- Job: floor of the lower port in a sheet-metal SFP shield. It snaps on from below before the shield is pressed into its board.
- x runs back from the port's mouth, y from the centre, z up from the board (mm).
- The port's floor lies at z 0.25; the cover may reach back to x 46.2.
- The shield's walls have outer faces at y ±7.25. For the first 3 mm they stand on the floor; from there to x 46.25 their lower edges lie at z 0.55.
- Pins with 1.7-wide shoulders go down from the walls at x 11.0 to 41.6, pitch 7.65.
- Catches on the walls, 1.4 wide, rise 0.28 outward and end at z 2.78, at x 11.2, 20.6 and 35.9.
- The front panel's opening has its lower edge at z -0.55 and must be grounded. Below the cover, the space ahead of x 7.5 is free.
- Air holes: 3 across at most.
- 300,000 a year.

This is a shallow tray of nickel silver, 0.25 thick, from a progressive die. The floor is flat, and two low flanges fold up outside the shield's walls, where they take no width from the port.

Each flange rises into three ears, 3.8 wide and 3.75 high. Each ear has a window whose upper edge lies at z = 2.8, just above the end of a catch. The ear rides up the catch and drops over it, and 0.95 of metal above the window holds the cover up. The window's corners are relieved at that edge, so it bears along a straight line.

Square flanges would only touch the walls, and a bend that springs open a little would leave them loose. So both bends are set to 1.5° past square. That brings the flanges' upper edges about 0.06 further in, and the ears' about 0.08, so that they press on the walls. The model shows the cover free; on the shield, the walls push the flanges back to about square.

On the way up, ears that lean in by 0.08 would butt against the pins' tips and the walls' lower edges. The flanges' upper edges, which follow 0.9 lower and lean in by 0.06, would butt there too. So the walls are pinched in by 0.15 a side until both the ears and the flanges' upper edges are past the walls' lower edges.

Slots through the bends let the pins pass. Most are 2.0 long for shoulders of 1.7.

The flanges start at x = 7.6, behind three fingers cut from the floor. These slope down to 0.8 below it, so the panel's edge, 0.55 below, bends them by about 0.25. The vents are 2.0 across.

The model, in CadQuery:

```python
"""Bottom cover."""

import math

import cadquery as cq

T, R = 0.25, 0.3  # sheet, inside bend radius
BEND = R + T
PORT_W = 14.0
W = PORT_W + 2 * T
VENT_D = 2.0
VENT_X = 11.5
VENT_Y = 3.85
COLUMNS, BETWEEN = (VENT_X, 19.3, 27.3, 35.8, 44.2, 53.0), (15.6, 23.2, 32.3, 39.9, 48.8)
LIP_L = 3.0  # the walls stand on the floor for this length
FINGER, FINGER_W, FINGER_X = (0.3, 22, 0.45, -15, 4.55), 1.0, 1.15  # stands out 0.8 to the panel, whose opening of 15.6 x 25.3 presses it 0.25
SLIT, SLIT_END, FINGER_CUT = 0.5, 7.4, 6.95
FINGER_YS = (-4.15, 0, 4.15)
PIN_XS = [11.0 + 7.65 * i for i in range(5)]
COVER_Y, TOE_IN = W / 2 - R, 1.5  # where the side bends begin; degrees past square, so that the flanges press on the shield
FLOOR_L, FLANGE_X, FLANGE_H = 46.0, 7.6, 2.85
EAR_XS, EAR_W, EAR_H = (11.2, 20.6, 35.9), 3.8, 3.75
CATCH_Z = 2.8  # bearing edge of its windows
WINDOW_L, EAR_WINDOW_W, RELIEF_D = 1.5, 1.7, 0.35
PIN_SLOT_L, LAST_SLOT_L, PIN_SLOT_IN = 2.0, 3.8, 0.2
PIN_SLOTS = [(x - PIN_SLOT_L / 2, PIN_SLOT_L) for x in PIN_XS[:-1]]
PIN_SLOTS += [(PIN_XS[-1] + PIN_SLOT_L / 2 - LAST_SLOT_L, LAST_SLOT_L)]


def strip(runs, width, t=T, r=R):
    """A formed strip whose middle plane leaves the origin along +x; positive bends turn to +z."""
    x, z, heading = runs[0], t / 2, 0.0
    upper = [(0, t / 2), (x, z)]
    lower = [(0, -t / 2), (x, z - t)]
    for angle, length in zip(runs[1::2], runs[2::2]):
        radius = r if angle > 0 else -(r + t)
        end = heading + math.radians(angle)
        x += radius * (math.sin(end) - math.sin(heading))
        z += radius * (math.cos(heading) - math.cos(end))
        heading = end
        for run in (0, length):
            x += run * math.cos(heading)
            z += run * math.sin(heading)
            upper.append((x, z))
            lower.append((x + t * math.sin(heading), z - t * math.cos(heading)))
    lower.reverse()

    profile = cq.Workplane("XZ").moveTo(*upper[0])
    for side in (upper, lower):
        if side is lower:
            profile = profile.lineTo(*side[0])
        for i, point in enumerate(side[1:]):
            if i % 2:
                profile = profile.tangentArcPoint(point, relative=False)
            else:
                profile = profile.lineTo(*point)
    return profile.close().extrude(width / 2, both=True)


def floor_face():
    slits = [
        ((FINGER_X + SLIT_END) / 2, y + side * (FINGER_W + SLIT) / 2)
        for y in FINGER_YS
        for side in (-1, 1)
    ]
    vents = [(x, side * VENT_Y) for x in COLUMNS[:3] for side in (-1, 1)]
    vents += [(x, 0) for x in BETWEEN[:3]]  # middle row
    return (
        cq.Workplane("XY")
        .box(FLOOR_L, 2 * COVER_Y, T, centered=(False, True, False))
        .union(cq.Workplane("XY").box(LIP_L, W, T, centered=(False, True, False)))
        .pushPoints(slits)
        .slot2D(SLIT_END - FINGER_X + SLIT, SLIT)
        .cutBlind(T)
        .pushPoints([((FINGER_X + FINGER_CUT) / 2, y) for y in FINGER_YS])
        .rect(FINGER_CUT - FINGER_X, FINGER_W)
        .cutBlind(T)
        .pushPoints(vents)
        .circle(VENT_D / 2)
        .cutBlind(T)
    )


def flange_face():
    reliefs = [
        (x + side * EAR_WINDOW_W / 2, CATCH_Z - RELIEF_D / 2)
        for x in EAR_XS
        for side in (-1, 1)
    ]
    return (
        cq.Workplane("XZ", origin=(0, -W / 2, 0))
        .moveTo((FLANGE_X + FLOOR_L) / 2, (BEND + FLANGE_H) / 2)
        .rect(FLOOR_L - FLANGE_X, FLANGE_H - BEND)
        .extrude(T)
        .pushPoints([(x, (BEND + EAR_H) / 2) for x in EAR_XS])
        .rect(EAR_W, EAR_H - BEND)
        .extrude(T)
        .pushPoints([(x, CATCH_Z - WINDOW_L / 2) for x in EAR_XS])
        .rect(EAR_WINDOW_W, WINDOW_L)
        .cutBlind(T)
        .pushPoints(reliefs)
        .circle(RELIEF_D / 2)
        .cutBlind(T)
    )


floor = floor_face()
finger = strip(FINGER, FINGER_W).rotate((0, 0, 0), (1, 0, 0), 180)
for y in FINGER_YS:
    floor = floor.union(finger.translate((FINGER_X, y, T / 2)))

# bend between floor and flange, past square by TOE_IN
C45 = math.sqrt(0.5)
TOE_COS, TOE_SIN = math.cos(math.radians(TOE_IN)), math.sin(math.radians(TOE_IN))
fold = (
    cq.Workplane("YZ", origin=(FLANGE_X, 0, 0))
    .moveTo(-COVER_Y, 0)
    .threePointArc(
        (-COVER_Y - BEND * C45, BEND - BEND * C45),
        (-COVER_Y - BEND * TOE_COS, BEND + BEND * TOE_SIN),
    )
    .lineTo(-COVER_Y - R * TOE_COS, BEND + R * TOE_SIN)
    .threePointArc((-COVER_Y - R * C45, BEND - R * C45), (-COVER_Y, T))
    .close()
    .extrude(FLOOR_L - FLANGE_X)
)
flange = fold.union(
    flange_face().rotate((0, -COVER_Y, BEND), (1, -COVER_Y, BEND), -TOE_IN)
)

result = floor.union(flange).union(flange.mirror("XZ"))
for x, length in PIN_SLOTS:
    slots = (
        cq.Workplane("XY")
        .pushPoints([(x + length / 2, side * (COVER_Y + BEND)) for side in (-1, 1)])
        .rect(length, 2 * (BEND + PIN_SLOT_IN))
        .extrude(BEND)
    )
    result = result.cut(slots)
```
